Two pins bring a 24 V control signal, about 20 mA, from a pull-off plug to a circuit board. Taking the board's front face as zero, the board is 1.6 mm thick with a 1.2 mm hole, and potting gel covers it to 1.2 mm. The floor of the plug's socket is at 4.7 mm, with a 1.4 mm hole for the pin. Inside the plug a sprung fork with a 0.8 mm gap pinches the pin 6.7 mm above the board. The plug is pushed on and pulled off along the pin, and that push must not rest on the solder. Annual quantity is 200,000.

A plain round pin with one collar can be headed from wire without cutting, so it is brass C260, cold headed and tinned for solder and contact.

The shank is 1 mm in diameter. That spreads the fork's 0.8 mm gap by 0.2 mm and leaves 0.2 mm round the pin in the socket floor. The pin stands 9.7 mm above the board, so its tip passes the pinch point by 3 mm and contact doesn't depend on the plug being fully home.

The tip tapers to about 0.7 mm over the last 0.5 mm, which is narrower than the fork's gap and leads it open. A collar 1.8 mm across and 0.6 mm high rests on the board and takes the push of the plug. The tail is 2.6 mm long and shows 1 mm behind the board for the solder.

CAD program (OpenSCAD, mm):

```openscad
// Header pin.

$fn = 96;

PIN_D = 1;
PIN_L = 9.7;
PIN_TAIL = 2.6;
PIN_COLLAR = [1.8, 0.6];  // diameter, height
PIN_PROFILE = [
    [0, -PIN_TAIL],
    [PIN_D / 2, -PIN_TAIL],
    [PIN_D / 2, 0],
    [PIN_COLLAR[0] / 2, 0],
    [PIN_COLLAR[0] / 2, PIN_COLLAR[1]],
    [PIN_D / 2, PIN_COLLAR[1]],
    [PIN_D / 2, PIN_L - PIN_D / 2],
    [PIN_D / 3, PIN_L],
    [0, PIN_L]
];

rotate_extrude()
    polygon(PIN_PROFILE);
```
